A matched pair of angular contact bearings carries a ball screw's thrust. This part clamps their outer rings into the housing and so sets their preload. Datum: screw axis and housing face.

- Outer ring: 22 across, its face 1 mm inside the housing, or up to 1.5 mm with a narrow pair. The inner ring, 12.9 across, must stay free.
- The screw, 12 across, turns through the part, as does an 11.5 mm spacer.
- Housing threads: M3 at x ±14, z ±4.5.
- Clamping force well above the 540 N of thrust.
- It lies in a channel 40 wide. Two 8 mm buffers stand at x ±15, z −12.1.
- Everything here must end within 5.6 mm of the housing face, because moving screw heads come close.
- Greased, indoors. Quantity: 1,500 a year.

All the screw force has to reach the bearings, so the plate must never touch the housing. A spigot 1.8 mm long holds it 0.8 mm clear on a nominal pair and 0.3 mm clear on the narrowest. The spigot is 21.95 outside and 18 inside, so it presses on the outer ring alone.

Four M3 screws at 0.4 N m give about 4 × 0.4 / (0.2 × 0.003) = 2,670 N, five times the thrust. Two of them pull with 1,333 N at 14 mm from the axis. The plate springs, so the spigot, 10 mm in mean radius, pushes back mostly beside the screws, about 9.5 mm from the axis. That bends the plate across the bore by 1,333 × 4.5 = 6,000 N mm. There 25.5 − 12.5 = 13 mm of the 3 mm steel is left: 6,000 / (13 × 3² / 6) is about 308 MPa, without the spigot's help. C45 takes that, as it yields at about 340 MPa, but with little to spare. If the spigot pushed back evenly all round, its half ring would act at 2 × 10 / π = 6.4 mm and the moment would be about 10,200 N mm, enough to make the spigot's edge yield. So clamp a first plate at 0.4 N m and check that it comes off flat. With button heads the stack ends 5.5 mm from the housing.

The outline is 37 mm wide to enter the channel, and cut away below to pass the buffers with 0.4 mm to spare. The 12.5 mm bore runs close round the screw. It is milled from flat bar and nickel plated against rust.

CAD program (build123d, mm):

```python
"""Retainer.

The origin is on the screw axis, in the plate's face toward the housing, 0.8 off the housing face.
y is the brief's z, and z points into the housing.
"""

from build123d import *

M3 = 3
M4 = 4
M5 = 5
CLEAR = {M3: 3.4, M4: 4.5, M5: 5.5}
LEAD_IN = 0.3
FIXED_D = 22
RETAINER_T, RETAINER_BORE = 3, 12.5
RETAINER_HALF = [(6, -12.5), (11.5, -7.7), (18.5, -7.7), (18.5, 7.5), (15, 13)]
RETAINER_R = 3
RETAINER_SCREWS = (28, 9)
SPIGOT_IN, SPIGOT_BORE, SPIGOT_PLAY = 1, 18, 0.05
RETAINER_GAP = 0.8  # the retainer stands clear of the housing even on the narrowest matched pair, so all its force closes the bearings' preload
SPIGOT_L = SPIGOT_IN + RETAINER_GAP


def mirrored(half):
    return [*half, *((-x, z) for x, z in reversed(half))]


def turned(outline):
    """A solid of revolution about z from its (radius, z) outline."""
    with BuildPart() as body:
        with BuildSketch(Plane.XZ):
            Polygon(*outline, align=None)
        revolve(axis=Axis.Z)
    return body.part


def retainer_outline():
    with BuildSketch() as outline:
        Polygon(*mirrored(RETAINER_HALF), align=None)
        fillet(outline.vertices().filter_by(lambda v: abs(v.X) != RETAINER_HALF[1][0]), RETAINER_R)
        fillet(outline.vertices().filter_by(lambda v: abs(abs(v.X) - RETAINER_HALF[1][0]) < 0.01), 2 * RETAINER_R)
    return outline.sketch


with BuildPart() as retainer:
    with BuildSketch():
        add(retainer_outline())
        Circle(RETAINER_BORE / 2, mode=Mode.SUBTRACT)
        with GridLocations(*RETAINER_SCREWS, 2, 2):
            Circle(CLEAR[M3] / 2, mode=Mode.SUBTRACT)
    extrude(amount=-RETAINER_T)
    spigot = (FIXED_D - SPIGOT_PLAY) / 2  # it bears on the outer ring only
    add(turned([(SPIGOT_BORE / 2, 0), (spigot, 0), (spigot, SPIGOT_L - LEAD_IN), (spigot - LEAD_IN, SPIGOT_L), (SPIGOT_BORE / 2, SPIGOT_L)]))

result = retainer.part
```
